Design the core of a drive wheel for a warehouse robot. A polyurethane tread will be cast on it and turned to 150 mm diameter and 45 mm width.

The datum is the end face of the gearbox's turning hub. The hub is 110 mm in diameter and reaches 25 mm inboard of the datum. A 50 mm spigot stands 12 mm outboard of it. Twelve M4 threads, 10 mm deep, lie on a 100 mm circle. The wheel spans from 22 mm inboard to 23 mm outboard, so that its load falls close to the hub's bearings, which end 8 mm inboard of the datum.

A cap, 86 mm across and 3 mm thick, closes the outside flush, held by three M3 screws on a 68 mm circle. Fitters change wheels on site and should not have to remove the cap.

Each wheel carries up to 1.7 kN and 47 N m. We need 400 a year, plus spares.

The wheel has to swallow the gearbox hub, so the core is a deep cup. A 112 mm pocket, 22 mm deep, clears the hub by 1 mm all round, and a 50 mm bore centres the wheel on the spigot. Apart from the screw holes it is all round, so it is turned from 6061-T6, which keeps the wheel light.

The web is 23 mm thick at the screws. Their heads sit 5 mm deep on the 100 mm circle, outside the cap's 86.6 mm recess, so the wheel comes off with the cap on. M4 × 25 screws then hold in 7 mm of thread. At 47 N m each screw's share is 47/0.05/12 = 78 N, which the clamped faces carry by friction.

The outside is a 138 mm crown between two 124 mm lands, each 6 mm wide. The tread is 6 mm thick over the crown and wraps down over both shoulders, so side forces bear on the shoulders and not only on the bond.

The model, in CadQuery:

```python
"""Wheel rim. Its outer face looks along +Z. Its inner face is z = 0, and the datum, the end face of the gearbox's hub, is z = 22."""

import cadquery as cq

WHEEL_W = 45
RIM_D = 124
WHEEL_PCD = 100
WHEEL_SCREWS = 12
WHEEL_PHASE = 17
WHEEL_SINK = 5
HUB_POCKET_D, HUB_POCKET, HUB_BORE, CROWN_D, CROWN_LAND = 112, 22, 50, 138, 6
CAP_D = 86
CAP_T = 3
CAP_PCD = 68
CAP_SEAT, CAP_THREAD = CAP_D + 0.6, 9
PITCH = {3: 0.5, 4: 0.7, 5: 0.8, 6: 1, 8: 1.25, 10: 1.5}
CLEAR = {3: 3.4, 4: 4.5, 5: 5.5, 6: 6.6, 8: 9}
COUNTERBORE = {4: 8, 5: 10, 6: 11, 8: 14}


def on_top(part, z):
    return part.faces(">Z").workplane(offset=z - WHEEL_W, origin=(0, 0, WHEEL_W))


def turned(*points):
    """The half section (radius, z) of a round piece."""
    return cq.Workplane("XZ").polyline(points).close()


def rim_section():
    """The tread is cast round the crown, which is knurled, left bare of paint, blasted and primed, and then turned true."""
    half = [(0, 0), (RIM_D / 2, 0), (RIM_D / 2, CROWN_LAND), (CROWN_D / 2 - 1, CROWN_LAND), (CROWN_D / 2, CROWN_LAND + 1)]
    return turned(*half, *[(r, WHEEL_W - z) for r, z in reversed(half)])


rim = rim_section().revolve(360, (0, 0, 0), (0, 1, 0))
rim = rim.faces("<Z").workplane(origin=(0, 0, 0)).hole(HUB_POCKET_D, HUB_POCKET)
rim = on_top(rim, WHEEL_W).cboreHole(HUB_BORE, CAP_SEAT, CAP_T)
rim = rim.edges(cq.selectors.RadiusNthSelector(0)).edges("<Z").chamfer(1)
rim = rim.faces("<Z").edges(cq.selectors.RadiusNthSelector(0)).chamfer(1)
rim = (
    on_top(rim, WHEEL_W)
    .polarArray(WHEEL_PCD / 2, WHEEL_PHASE, 360, WHEEL_SCREWS)
    .cboreHole(CLEAR[4], COUNTERBORE[4], WHEEL_SINK)
)
for diameter, depth in [(3, CAP_THREAD), (3 - PITCH[3], CAP_THREAD + 2 * PITCH[3])]:
    rim = on_top(rim, WHEEL_W - CAP_T).polarArray(CAP_PCD / 2, 180, 360, 3).hole(diameter, depth)

result = rim
```
